A jet-driven pool robot steers by a small roller at each end. The part wanted here carries one roller, and the owner can turn it by hand to three settings.

Heights are from the floor, other distances from the upright steering axis:
- It sits in a well with its roof at 32.6 mm. The walls are 20 mm ahead, 17 mm behind and 17 mm to each side.
- A 10.3 mm hole goes up through the roof to 42 mm, with free room above.
- The front wall has three upright V-grooves at -4, 0 and 4 degrees, 0.55 mm deep, with 45 degree flanks. The part must hold in each and go no further than the outer ones.
- The roller is 28 mm across and 13.6 mm wide at its hub, pressed on a 3 mm pin, 20 mm long, that turns with it at 14 mm height.
- At every reversal the pin must swing by itself, 2.5 degrees each way in plan, and sand must not jam it.
- Load: up to 50 N on the roller when the robot is set down.
- Fitted from below without tools; 60,000 a year.

Snapping in, clicking between settings and carrying a turning pin all suit one material, acetal, so the fork is a single moulding.

A 10 mm stem, hollow and split, goes up the hole. Two barbs stand out 0.7 mm and catch above 42 mm. The 2.6 mm plate bears on the roof, and its rear corners stop on the well's wall at 4 degrees.

A leaf along the front edge, 1.5 mm thick and 11.5 mm from root to tooth, clicks into the grooves. The tooth's blunt crest reaches 20.47 mm from the axis and the wall stands at 20 mm, so the leaf bends 0.47 mm to climb out: 1.5 x 1.5 x 0.47 / 11.5² = 0.8 % strain.

The legs are 2.8 mm thick and leave 0.3 mm to each side of the hub. One has a 3.2 mm round hole, the other a level slot of 4.6 x 3.8 mm. The pin rolls 0.8 mm each way in the slot, 18.4 mm from the middle of the round hole, and that gives 2.5 degrees. The slot is deeper than the pin, so sand falls clear.

The part in build123d (millimetres):

```python
"""Guide fork."""

from math import cos, radians, sin, tan
from build123d import *

CUT = Mode.SUBTRACT
BOTH = (1, -1)
GUIDE_D = 28
GUIDE_PIN_D = 3
SWING, STEER, LEG_Y, GUIDE_BORE = 2.5, 4, (7.1, 9.9), 3.2
SWING_Y = sum(LEG_Y) / 2
SWING_SLOT = (GUIDE_PIN_D + 2 * (SWING_Y + LEG_Y[1]) * tan(radians(SWING)), GUIDE_BORE + 0.6)
FORK_PLATE, FORK_TOP, FORK_HALF, STEM_D, STEM_CATCH = 30, 32.6, 12, 10, 42
WELL_X = (-17, 20)
FORK_BACK = (WELL_X[0] + FORK_HALF * sin(radians(STEER))) / cos(radians(STEER))  # the plate's corners stop on the well's wall
DETENT_LEAF = (17, 18.5)
DETENT_ROOT = -11.5
DETENT_BOTTOM = 27
DETENT_DEPTH = 0.55
DETENT_PRELOAD = 0.12


def circle(d, at=(0, 0)):
    return Pos(*at) * Face(Wire.make_circle(d / 2))


def oblong(w, h, r=0, at=(0, 0), angle=0):
    with BuildSketch() as sketch:
        with Locations(at):
            if r >= min(w, h) / 2:
                SlotOverall(max(w, h), min(w, h), rotation=angle + 90 * (h > w))
            elif r:
                RectangleRounded(w, h, r, rotation=angle)
            else:
                Rectangle(w, h, rotation=angle)
    return sketch.face()


def upright(face):
    return face if face.normal_at().Z > 0 else -face


def outline(*corners):
    """A closed outline of lines; a corner given as [(x, y)] is a point on an arc between its neighbours."""
    edges, here, via = [], corners[0], None
    for corner in (*corners[1:], corners[0]):
        if isinstance(corner, list):
            via = corner[0]
            continue
        edges.append(Edge.make_three_point_arc(here, via, corner) if via else Edge.make_line(here, corner))
        here, via = corner, None
    return upright(Face(Wire(edges)))


def prism(face, z0, z1, draft=0):
    """The outline at z0, drawn up or down to z1 and narrowing by the draft."""
    way = Vector(0, 0, abs(z1 - z0))
    solid = Solid.extrude_taper(face, way, draft) if draft else Solid.extrude(face, way)
    return Pos(0, 0, z0) * (solid if z1 > z0 else solid.mirror(Plane.XY))


def block(x0, x1, y0, y1, z0, z1, draft=0):
    return prism(oblong(abs(x1 - x0), abs(y1 - y0), at=((x0 + x1) / 2, (y0 + y1) / 2)), z0, z1, draft)


def along_y(face, y0, y1, draft=0):
    """An outline drawn in X and Z."""
    return Plane.XZ.location * prism(face, -y0, -y1, draft)


def spun(*corners, at=(0, 0)):
    """A profile in radius and height, revolved about an upright axis."""
    return Pos(*at) * Solid.revolve(Plane.XZ.location * outline(*corners), 360, Axis.Z)


def post(d, z0, z1, at=(0, 0), draft=0):
    """Diameter d at z0, narrowing by the draft toward z1."""
    return spun((0, z0), (d / 2, z0), (d / 2 - abs(z1 - z0) * tan(radians(draft)), z1), (0, z1), at=at)


def barb_windows(top=STEM_CATCH + 0.2):
    """The openings in a fork's plate under the barbs of its stem."""
    return [block(s * 3, s * (STEM_D / 2 + 2.2), -3.1, 3.1, FORK_PLATE, top, 3) for s in BOTH]


def axle_holes():
    """The round hole of one leg and the slot of the other."""
    return [circle(GUIDE_BORE, (0, GUIDE_D / 2)), oblong(*SWING_SLOT, GUIDE_PIN_D / 2, (0, (GUIDE_D + GUIDE_BORE - SWING_SLOT[1]) / 2))]


r, axle, (inner, outer) = STEM_D / 2, GUIDE_D / 2, LEG_Y
with BuildPart() as part:
    # The plate, with a leaf along its front edge whose tooth presses into a groove of the well, and a pad at the back that bears against it
    (near, far), front, root = DETENT_LEAF, DETENT_LEAF[0] - 2.5, DETENT_ROOT
    tip = WELL_X[1] + DETENT_DEPTH + DETENT_PRELOAD
    leaf = [(10, root - 3.8), (far - 2.3, root - 3.8), (far, root - 1.5), (far, far - tip), (tip - 0.2, -0.2), (tip - 0.2, 0.2), (far, tip - far), (near, tip - far),
            (near, root), [((near + front) / 2, root - (near - front) / 2)], (front, root)]
    add(prism(outline((FORK_BACK, FORK_HALF), (FORK_BACK, 2), [(WELL_X[0], 0)], (FORK_BACK, -2), (FORK_BACK, -FORK_HALF), (6, -FORK_HALF), *leaf, (front, FORK_HALF)), FORK_PLATE, FORK_TOP))
    add(prism(outline(*leaf, (front - 2, root)), FORK_PLATE, DETENT_BOTTOM, 1))
    # Split stem with two barbs
    top = STEM_CATCH + 3.6
    add(post(STEM_D, FORK_TOP, top, draft=0.5))
    add(spun((0, STEM_CATCH + 0.2), (r + 0.7, STEM_CATCH + 0.2), (r + 0.7, STEM_CATCH + 0.8), (r - 0.5, top), (0, top)) & block(-10, 10, -2.4, 2.4, 0, 60))
    add([post(STEM_D - 3.4, top, FORK_TOP, draft=0.7), block(-1.3, 1.3, -7, 7, top, FORK_TOP + 1.5, 0.7)], mode=CUT)
    add([window - post(STEM_D, 0, 60) for window in barb_windows(FORK_TOP)], mode=CUT)
    slant = (FORK_PLATE - axle) * tan(radians(0.6))
    for s, hole in zip(BOTH, axle_holes()):
        leg = outline((-8, FORK_PLATE), (-4.9, axle - 1.2), [(0, axle - 5.1)], (4.9, axle - 1.2), (8, FORK_PLATE))
        add(along_y(leg, s * 5, s * 12) & block(-12, 12, s * (inner - slant), s * (outer + slant), FORK_PLATE, 5, 0.6))
        add(along_y(hole, 0, s * 12), mode=CUT)

result = part.part
```
